Cover for a small belt-and-gear case at the end of a vacuum's brush roller. It keeps hair out and steadies two shafts. Positions are (rearward, up) in mm from the roller's axis; depths run outward from the case's rim.

- The case's opening is a belt line round three circles: radius 11.9 at (0, 0), 12.2 at (−2.0, 14.6) and 11.1 at (−22, 31.5). Its wall is about 1.5 thick.
- Three 2.2 mm screws at (14.9, 0), (7.8, 26.2) and (−11.1, −10.0).
- A fixed 3 mm steel pin at (−2.0, 14.6) carries the idler and ends at depth 3.7. Support it against up to 15 N sideways.
- The roller gear runs in a ball bearing in the case. Its 4 mm journal at (0, 0) ends at depth 1.6 and turns at 1,200 rpm.
- Leads pass at depth 3 beside the upper circle; a housing stands at depth 6.4.
- 60,000 a year.

The pin's free end decides this part. If the cover gives way, the idler tilts and the belt runs off, so I mould it in stiff PA6 with 30% glass.

It is a flat plate 1.8 mm thick that follows the outside of the case's wall, with three round ears for the screws. That leaves over 1 mm to the leads beside the upper circle.

At the pin, a 6 mm boss adds 2 mm outward, where only the housing limits it. The bore is 3.04 mm, close enough to hold the pin and loose enough to slip over it. Of its 3.8 mm, about 3.1 mm bears: 15 N / (3 x 3.1) = 1.6 MPa.

The journal's hole is 4.25 mm. It only limits how far the gear can tilt, so it has play. Both holes have 0.3 mm chamfers on the inside, since the cover has to find two shafts at once during assembly.

The model, in OpenSCAD:

```openscad
/*
Drive cover.

x runs from the vacuum's middle, y rearward and z up from the ground. The roller's axis is at y = 0, z = 18;
the case's rim is at x = -94.2, and depths run from it toward -x.
*/

$fn = 96;
eps = 0.01;

function polar(radius, angle, centre = [0, 0]) = centre + radius * [cos(angle), sin(angle)];

function bearing_of(a, b) = atan2(b[1] - a[1], b[0] - a[0]);

// The place that lies to_a from a and to_b from b.
function apex(a, to_a, b, to_b, side = 1) =
    let (span = norm(b - a))
    polar(to_a, bearing_of(a, b) + side * acos((to_a^2 + span^2 - to_b^2) / (2 * to_a * span)), a);

function centres(stage) = stage[0] * (stage[1] + stage[2]) / 2;

THIN = 1.8;
CLEAR = 2.5;  // for 2.2 tapping screws
SLIP = 0.04;
RUNNING = 0.25;
ROLLER_R = 18;
ROLLER = [0, ROLLER_R];
ROLLER_STAGE = [0.7, 12, 30];  // module, pinion, wheel
BELT_CENTRES = 26.2;
ROLLER_MOTOR = [-22, 49.5];
IDLER = apex(ROLLER, centres(ROLLER_STAGE), ROLLER_MOTOR, BELT_CENTRES, -1);
DRIVE_ROOM = [[ROLLER, 11.7], [IDLER, 12], [ROLLER_MOTOR, 10.9]];
DRIVE_SCREWS = [polar(14.9, 0, ROLLER), polar(15.2, 50, IDLER), polar(14.9, 222, ROLLER)];
DRIVE_COVER_X = 94.2;
IDLER_PIN_X = 98;

inside = -DRIVE_COVER_X;
outside = -DRIVE_COVER_X - THIN;

module discs(places, radius) {
    for (place = places)
        translate(place) circle(radius);
}

// The outline of a band round circles [place, r].
module band(circles, grow = 0) {
    hull()
        for (c = circles)
            translate(c[0]) circle(c[1] + grow);
}

// A hole down from start to end, with a lead-in chamfer at the start.
module hole(place, d, start, end, lead) {
    translate([place[0], place[1], end - eps])
        cylinder(d = d, h = start - end + 2 * eps);
    translate([place[0], place[1], start - lead])
        cylinder(r1 = d / 2, r2 = d / 2 + lead + eps, h = lead + eps);
}

// A drafted post down from root to tip that has this radius at the tip.
module peg(place, radius, root, tip, angle = 1) {
    h = root - tip + eps;
    translate([place[0], place[1], tip])
        cylinder(r1 = radius, r2 = radius + h * tan(angle), h = h);
}

rotate([90, 0, 90])
    difference() {
        union() {
            translate([0, 0, outside])
                linear_extrude(THIN)
                    difference() {
                        union() {
                            band(DRIVE_ROOM, grow = 1.7);
                            discs(DRIVE_SCREWS, 2.8);
                        }
                        discs(DRIVE_SCREWS, CLEAR / 2);
                    }
            peg(IDLER, 3, outside, -IDLER_PIN_X);
        }
        hole(IDLER, 3 + SLIP, inside, -IDLER_PIN_X, 0.3);
        hole(ROLLER, 4 + RUNNING, inside, outside, 0.3);
    }
```
